Design the propeller for the two rotors of a 110 g toy quadcopter that turn anticlockwise, seen from above.

Datum: rotor axis and top face of the hub adapter; heights from that face.

- Adapter: round, 4.0 mm at the top, widening downward by 0.6 degrees a side to its end at -13.7 mm. Two flats, 3.2 mm apart, run down the top 5 mm. A central pilot takes a 1.4 x 5 mm screw with a 2.7 mm head. Beside it the top face bears the scar of the adapter's moulding gate.
- The pod's cover has a 7 mm hole round the adapter, its rim at -12.9 mm.
- A motor tower reaches up to -10 mm, as far as 20 mm from the axis.
- The next rotor's axis is 170 mm away; a guard rail stands 92 mm from this one.
- Lift 0.27 N at 5,000 rpm for at most 3.3 mN m; top speed 6,500 rpm.
- Beginners will hit things with it and replace it themselves.
- 100,000 a year.

Low torque in hover asks for a large disc, and beginners ask for blades that bend and do not splinter. I mould it in polypropylene, in one piece, about 124 mm across. That leaves 46 mm to an equal neighbour and 30 mm to the guard.

In plan the blade is 16.5 mm wide at 15 mm radius and 10.8 mm at 50 mm. Blade angle falls from 26 to 16 degrees between them, because the outer part moves faster. Blades are 1 mm thick with blunt 0.65 mm edges, which fill in the mould and are kinder to fingers. The tips are cut back toward the trailing edge. That leaves the leading corner furthest out, where it meets a finger first, at some 42 m/s. The plain cut would leave it nearly square, about 86 degrees, so I round it to a 2 mm radius. The lowest edge passes about 4 mm above the tower.

At 6,500 rpm a blade of about 0.6 g pulls with some 9 N, only about 1 MPa at its root.

The hub fits the adapter's cone and flats with 0.06 mm play a side. The flats carry the torque, so the screw bears only lift. Its head sits in a recess over a 1.2 mm floor, which a shallow slot underneath thins to 0.7 mm.

The mirrored propeller of the clockwise rotors fits the same adapter, and without a mark nothing would tell the two apart. Fitted to the wrong rotor, either one pushes down and the toy flips at take-off. So this one has a raised A on top of each blade near the hub, 3 mm high and 0.2 mm proud. A plain mirror image would bear an A too: I ask the twin's designer to mirror all but the letter, and to put a B of the same size there. The leaflet must show which rotor takes which.

The model, in build123d:

```python
"""Propeller A. Turns anticlockwise seen from above. The origin is the top of its hub, 2.9 mm above the adapter's top face.

MAST_TOP, ADAPTER_TOP, ADAPTER_LOW, HUB_TOP and HUB_LOW are heights above the seam of the toy's shells, 30.7 mm below the adapter's top face."""

import math
from bisect import bisect
from build123d import *

RIB_DRAFT = 0.6
BUSH_PROUD = 0.2
END_PLAY = 0.2
MAST_TOP = 16.6
ADAPTER_D, ADAPTER_FLATS, ADAPTER_TOP, FLATS_L = 4, 3.2, 30.7, 5
ADAPTER_LOW = MAST_TOP + BUSH_PROUD + END_PLAY
CLEAR = 1.6
WELL = 3.1
HUB_TOP, HUB_LOW, HUB_D, HUB_RECESS, HUB_EDGE = 33.6, 17.3, 6.4, 1.7, 0.4
BLADE = [
    (0, -3.7, 3.7, -0.9, -0.9),
    (5, -5.2, 4.1, -3.5, -0.6),
    (10, -8.6, 4.8, -6.5, -0.5),
    (15, -11.6, 4.9, -8.5, -0.5),
    (22, -11.8, 4.3, -7.8, -0.5),
    (36, -10.7, 3, -5.6, -0.5),
    (50, -9.2, 1.6, -3.5, -0.5),
    (65, -7.5, 0.1, -1.6, -0.5),
]
PROP_R, TIP_SWEEP, TIP_ROUND, BLADE_STEP = 62.5, 8, 2, 2.5
BLADE_T, BLADE_EDGE, CAMBER = 1, 0.65, 0.05  # blunt edges, so that the mould fills
LETTER_R, LETTER_PROUD = 10, 0.22  # from the axis to the letter's middle; its upright rise, which is 0.2 square to the sloping blade


def tan(degrees):
    return math.tan(math.radians(degrees))


def between(rows, at):
    """The row at `at`, on smooth curves through the rows that never overshoot them."""
    k = min(max(bisect([r[0] for r in rows], at) - 1, 0), len(rows) - 2)
    rate = lambda i, c: (rows[i + 1][c] - rows[i][c]) / (rows[i + 1][0] - rows[i][0])

    def slope(i, c):
        p, q = rate(max(i - 1, 0), c), rate(min(i, len(rows) - 2), c)
        return 2 * p * q / (p + q) if p * q > 0 else 0

    a, b = rows[k], rows[k + 1]
    h = b[0] - a[0]
    t = (at - a[0]) / h
    return [(1 + 2 * t) * (1 - t) ** 2 * a[c] + t * (1 - t) ** 2 * h * slope(k, c) + t * t * (3 - 2 * t) * b[c] + t * t * (t - 1) * h * slope(k + 1, c) for c in range(1, len(a))]


def turned(profile, x=0, y=0):
    """A body of revolution about an upright axis, from (radius, z) points that the axis closes."""
    with BuildPart() as body:
        with BuildSketch(Plane.XZ):
            with BuildLine():
                Polyline((0, profile[0][1]), *profile, (0, profile[-1][1]), close=True)
            make_face()
        revolve(axis=Axis.Z)
    return body.part.moved(Location((x, y, 0)))


def post(x, y, d, tip, root, draft=RIB_DRAFT):
    """A round boss or pin, d across at its tip and growing toward its root."""
    return turned([(d / 2, tip), (d / 2 + abs(root - tip) * tan(draft), root)], x, y)


def web(x0, x1, y0, y1, tip, root, draft=RIB_DRAFT):
    """A rib or block with these sizes at its tip, growing toward its root."""
    grow = 2 * abs(root - tip) * tan(draft)
    with BuildPart() as body:
        with BuildSketch(Plane.XY.offset(root)):
            with Locations(((x0 + x1) / 2, (y0 + y1) / 2)):
                Rectangle(abs(x1 - x0) + grow, abs(y1 - y0) + grow)
        extrude(amount=tip - root, taper=draft)
    return body.part


def rod(d, start, end):
    way = Vector(end) - Vector(start)
    return Solid.make_cylinder(d / 2, way.length, Plane(start, z_dir=way))


def blade_line(x, beyond=0):
    """Five points across the blade's mean line at x, from -y to +y. The hand that turns anticlockwise."""
    y0, y1, z0, z1 = between(BLADE, min(abs(x), BLADE[-1][0]))
    bow = CAMBER * (y1 - y0) * min(abs(x) / BLADE[3][0], 1)
    spread = beyond / (y1 - y0)
    points = [(y0 + (y1 - y0) * t, z0 + (z1 - z0) * t + 4 * bow * t * (1 - t)) for t in (-spread, 0.25, 0.5, 0.75, 1 + spread)]
    return points if x >= 0 else [(-y, z) for y, z in points[::-1]]


def blade_section(x):
    line = blade_line(x)
    steep = math.hypot(1, (line[-1][1] - line[0][1]) / (line[-1][0] - line[0][0]))
    thick = (BLADE_EDGE, 0.92 * BLADE_T, BLADE_T, 0.92 * BLADE_T, BLADE_EDGE)
    top, under = ([Vector(x, y, z + way * t * steep / 2) for (y, z), t in zip(line, thick)] for way in (1, -1))
    spline = lambda points: Edge.make_spline(points, parameters=list(range(5)))
    return Wire([spline(top), Edge.make_line(top[-1], under[-1]), spline(under[::-1]), Edge.make_line(under[0], top[0])])


def blades():
    return Solid.make_loft([blade_section(x) for x in blade_stations(BLADE[-1][0])])


def blade_stations(reach):
    count = round(reach / BLADE_STEP)
    return [k * BLADE_STEP for k in range(-count, count + 1)]


def raised_letters():
    """An A on top of each blade, 3 mm high, with its head toward the tip. Its walls stand upright, the way the mould opens."""
    with BuildPart() as letters:
        with BuildSketch():
            with PolarLocations(LETTER_R, 2):
                Polygon((-1.5, -1.3), (1.5, -0.35), (1.5, 0.35), (-1.5, 1.3), (-1.5, 0.65), (0.55, 0), (-1.5, -0.65), align=None)
                Polygon((-0.95, -0.6), (-0.45, -0.6), (-0.45, 0.6), (-0.95, 0.6), align=None)  # crossbar
        extrude(amount=6, both=True)
        add(blades().moved(Location((0, 0, LETTER_PROUD))), mode=Mode.INTERSECT)
    return letters.solids()


def stadium(length, width, tip, root, draft=RIB_DRAFT):
    grow = 2 * abs(root - tip) * tan(draft)
    with BuildPart() as body:
        with BuildSketch(Plane.XY.offset(root)):
            SlotOverall(length + grow, width + grow)
        extrude(amount=tip - root, taper=draft)
    return body.part


def adapter_outside(play=0.0, longer=0.0):
    """A slim cone with two flats, which drive the propeller."""
    with BuildPart() as body:
        add(post(0, 0, ADAPTER_D + 2 * play, ADAPTER_TOP, ADAPTER_LOW - longer))
        for s in (1, -1):
            add(web(-3, 3, s * (ADAPTER_FLATS / 2 + play + 0.05), s * 4, ADAPTER_TOP - FLATS_L + 3 * play, ADAPTER_TOP + 0.1), mode=Mode.SUBTRACT)
    return body.part


low, seat = HUB_LOW - HUB_TOP, ADAPTER_TOP - HUB_TOP
with BuildPart() as propeller:
    add(turned([(HUB_D / 2 + low * tan(RIB_DRAFT), low), (HUB_D / 2, 0)]).rotate(Axis.Z, 90))
    fillet(propeller.edges().sort_by(Axis.Z)[-1], HUB_EDGE)
    add(blades())
    add(raised_letters())  # tell this propeller from its mirrored twin
    for angle in (0, 180):  # the tips are cut back from a rounded leading corner toward the trailing edge
        with BuildSketch(Plane.XY.rotated((0, 0, angle))):
            with BuildLine():
                corner = CenterArc((PROP_R - 0.65 - TIP_ROUND, 0.65 - TIP_ROUND), TIP_ROUND, -20, 110)  # ends just outside the leading edge
                tip = ThreePointArc(corner @ 0, (PROP_R - 1.8, -4.2), (PROP_R - TIP_SWEEP, -9.6))
                Polyline(tip @ 1, (PROP_R + 5, -12), (PROP_R + 5, 5), corner @ 1)
            make_face()
        extrude(amount=6, both=True, mode=Mode.SUBTRACT)
    add(adapter_outside(0.06, 1).moved(Location((0, 0, -HUB_TOP))), mode=Mode.SUBTRACT)
    add(post(0, 0, WELL, -HUB_RECESS, 2), mode=Mode.SUBTRACT)
    add(rod(CLEAR, (0, 0, seat - 1), (0, 0, 0)), mode=Mode.SUBTRACT)
    add(stadium(ADAPTER_D - 0.1, CLEAR + 0.2, seat + 0.5, seat - 0.5), mode=Mode.SUBTRACT)  # clears the scar of the adapter's gate

result = propeller.part
```
